Wanted for a toy robot, 100,000 a year: its left hand, with three fingers one above the other, that closes against a right hand on foam or card blocks 15 to 30 mm wide and up to 5 g. It sits on a wrist peg 3.6 mm across and 4.6 mm tall, with a flat on the rear side 1.2 mm from the peg's axis, starting 1.7 mm above the seat. From that axis the fingertips should reach 5.6 mm inward and about 18 mm forward, so that the two hands just miss each other when shut. A fixed bar, 3 mm thick and up to 5.6 mm wide, then lies between them, from 6.7 to 9.7 mm below the seat. If the hands jam, a tip sees about 2 N.

The bar between the hands would stop the fingers from closing, so the gaps at the fingertips do double work. The tips are pointed, with V-shaped notches 4.6 mm deep between them, and the lower notch passes over the bar.

Three fingers at a pitch of 6.8 mm make the hand 20 mm high, which steadies a light block better than one finger would. They droop by 5 degrees. Their faceted sides all lean away from one ridge, where the mould parts.

The top finger holds the ribbed wrist socket, 4.8 mm deep, which needs a slide in the mould, from below. The 4.2 mm hole over it needs a second one, from above. A flat inside it meets the peg's flat, so the hand can't twist under the 2 N x 18 mm = 36 N mm of a jammed tip.

A cored room thins the plastic of the top finger, but alone it would leave about 6 mm solid in front of it and 5.6 mm beside it, and ABS sinks where it is much over 4 mm thick. So the finger's top has a slot in each of these two places, 1.8 mm wide and 4 mm deep, with at least 1.2 mm of wall round it; the upper slide forms both. The thickest plastic left is about 4 mm: 3.9 mm between the room and the finger's outer side, and 4.1 mm at the root of the fingertip. A small heel stands out from the inner side of the last finger's foot. ABS is tough if the toy is dropped, and moulds the facets crisply.

CAD program (CadQuery, mm):

```python
"""Hand left."""

import math
import cadquery as cq


def rect(u0, u1, v0, v1, radius):
    return [(u0, v0, radius), (u1, v0, radius), (u1, v1, radius), (u0, v1, radius)]


DRAFT = 0.6
WALL = 1.2
PIN = 3.6
GRIP = 0.02
CRUSH, RIB_R, RIB_ANGLES = 0.1, 0.25, (30, 150, 270)  # each rib of a socket stands CRUSH into its peg
WRIST_DEPTH = 4.8
FINGER_H, FINGERS, FINGER_DROOP, FINGER_RIDGE, FINGERTIP = 6.8, 3, 5, -2.6, -5.6
FINGER_NOTCH = [(FINGERTIP - 0.5, 2.9), (-3, 2), (-1, 0), (-3, -2), (FINGERTIP - 0.5, -2.9)]  # the lower one clears the fixed bar
FINGER_FRONT = [(5.5, -15), (1.8, -18.4), (FINGER_RIDGE, -19), (FINGERTIP, -18.5), (FINGERTIP, -16.4)]  # from the wrist
TOP_FINGER = [(-4.3, 3.7), (FINGER_RIDGE, 4.4), (3, 3.9), (6.3, 0.5), *FINGER_FRONT, (-2.9, -14), (-2.9, -10.4), (-4.4, -7)]
LOW_FINGER = [(6.1, -4.6), *FINGER_FRONT, (FINGER_RIDGE, -15.8), (2.7, -15.2), (2.7, -4.4)]
HAND_ROOM = [(-2.8, -3.4, 0.5), (0.4, -3.4, 0.5), (0.4, -7.4, 0.6), (2, -7.4, 0.5), (2, -12.8, 0.5), (-1.3, -12.8, 0.5), (-1.3, -9.8, 1),
    (-2.8, -6.6, 1)]
# In front of the room and beside it, each with the level of its floor
FINGER_SLOTS = [(rect(-1.6, 2.1, -15.9, -14.1, 0.8), 1.8), (rect(1.7, 3.5, -6.1, -2.6, 0.8), 2.7)]
WRIST_FLAT = 1.2  # clocks the hand


def outline(nodes, level, inset=0.0):
    """A closed wire with rounded corners (x, y, radius), moved inward by inset."""
    if sum(a[0] * b[1] - b[0] * a[1] for a, b in zip(nodes, nodes[1:] + nodes[:1])) < 0:
        nodes = nodes[::-1]
    sides = []
    for a, b in zip(nodes, nodes[1:] + nodes[:1]):
        along = cq.Vector(b[0] - a[0], b[1] - a[1], 0).normalized()
        out = cq.Vector(along.y, -along.x, 0)
        sides.append((cq.Vector(a[0], a[1], level) - out * inset, along))
    joints = []
    for node, (p, d), (q, e) in zip(nodes, sides[-1:] + sides, sides):
        turn = math.atan2(d.cross(e).z, d.dot(e))
        corner = p + d * ((q - p).cross(e).z / d.cross(e).z)
        r = node[2] - math.copysign(inset, turn)
        back = r * math.tan(abs(turn) / 2)
        middle = corner + (e - d).normalized() * (r * (1 / math.cos(turn / 2) - 1))
        joints.append((corner - d * back, middle, corner + e * back))
    edges = []
    for (start, middle, end), following in zip(joints, joints[1:] + joints[:1]):
        edges.append(cq.Edge.makeThreePointArc(start, middle, end))
        edges.append(cq.Edge.makeLine(end, following[0]))
    return cq.Wire.assembleEdges(edges)


def lean(length):
    return abs(length) * math.tan(math.radians(DRAFT))


def pad(nodes, a, b):
    """An outline raised from level a to level b, narrowing by the draft."""
    return cq.Workplane(obj=cq.Solid.makeLoft([outline(nodes, a), outline(nodes, b, lean(b - a))], True))


def turned(profile):
    """A profile of (radius, level) revolved about Z."""
    return cq.Workplane("XZ").polyline(profile).close().revolve(360, (0, 0, 0), (0, 1, 0))


def faceted(nodes):
    """A finger's plan at its top and bottom, where back, knuckle and tip are cut away."""
    return [(u - 1.2 * (u > 5) + 2.4 * (u == FINGERTIP), v + 1.5 * (v < -18) + 0.5 * (u > 5 and v < -12)) for u, v in nodes]


def finger(nodes, base):
    sections = ((0, faceted(nodes)), (2.2, nodes), (FINGER_H - 2.2, nodes), (FINGER_H, faceted(nodes)))
    wires = [cq.Wire.makePolygon([cq.Vector(u, v, base + h) for u, v in n], close=True) for h, n in sections]
    return cq.Workplane(obj=cq.Solid.makeLoft(wires, True))


low = (1 - FINGERS) * FINGER_H
body = finger(TOP_FINGER, 0)
for k in range(1, FINGERS):
    body = body.union(finger(LOW_FINGER, -k * FINGER_H))

taper = [(-6, lean(3.4)), (FINGER_RIDGE, 0), (8, lean(10.6))]
body = body.intersect(
    cq.Workplane("XZ", origin=(0, 8, 0))
    .polyline([(u, low + t + 0.02) for u, t in taper] + [(u, FINGER_H - t - 0.02) for u, t in taper[::-1]])
    .close()
    .extrude(33)
)

# The notches between the pointed fingertips
notch = cq.Workplane("XZ", origin=(0, -14, 0)).polyline(FINGER_NOTCH).close().extrude(8)
for k in range(FINGERS - 1):
    body = body.cut(notch.translate((0, 0, -k * FINGER_H)))

# The heel on the inner side of the last finger's foot, short enough for the core of the room above it to pass
body = body.union(cq.Workplane("XY", origin=(0.8, -7.6, low + 0.1)).box(2.4, 2.7, WALL, centered=False))
body = body.rotate((0, 0, 0), (1, 0, 0), FINGER_DROOP).translate((0, 0, 0.35))

body = body.union(turned([(0, 1), (3, 1), (3 - lean(1), 0), (0, 0)]))
body = body.cut(pad(HAND_ROOM, -1.5, 4.2))

# A hole for a pressed peg. The peg crushes three ribs, which still grip when the hole is 0.1 too large.
bore, lead = (PIN - GRIP) / 2, 0.3
socket = turned([(0, 0), (bore + lead, 0), (bore, lead), (bore - lean(WRIST_DEPTH), WRIST_DEPTH), (0, WRIST_DEPTH)])
rib = turned([(0, lead), (RIB_R - CRUSH - 0.05, lead), (RIB_R, lead + 0.5),
    (RIB_R + lean(WRIST_DEPTH - lead), WRIST_DEPTH), (0, WRIST_DEPTH)])
for angle in RIB_ANGLES:
    reach = PIN / 2 + RIB_R - CRUSH
    socket = socket.cut(rib.translate((reach * math.cos(math.radians(angle)), reach * math.sin(math.radians(angle)), 0)))
body = body.cut(socket)
body = body.union(
    cq.Workplane("XY", origin=(-1.7, WRIST_FLAT + 0.02, 1.8))
    .box(3.4, 2.4 - WRIST_FLAT - 0.02, WRIST_DEPTH - 1.8, centered=False)
)

# A cored hole with a lead-in at its mouth
mouth = FINGER_H + 0.6
body = body.cut(turned([(0, mouth), (2.1 + lead, mouth), (2.1 - lean(lead), mouth - lead),
    (2.1 - lean(mouth - WRIST_DEPTH), WRIST_DEPTH), (0, WRIST_DEPTH)]))

for nodes, floor in FINGER_SLOTS:  # they keep the top finger from sinking, and draw upward with the hole
    body = body.cut(pad(nodes, mouth, floor))

for face, floor in ((-4.5, -3.1), (6.4, 4.4)):
    body = body.cut(
        cq.Workplane("XY", origin=(0, 0, FINGER_H / 2))
        .polyline([(face, 0), (face, 1), (floor, 1 - lean(floor - face)), (floor, 0)])
        .close()
        .revolve(360, (0, 0, 0), (1, 0, 0))
    )

result = body
```
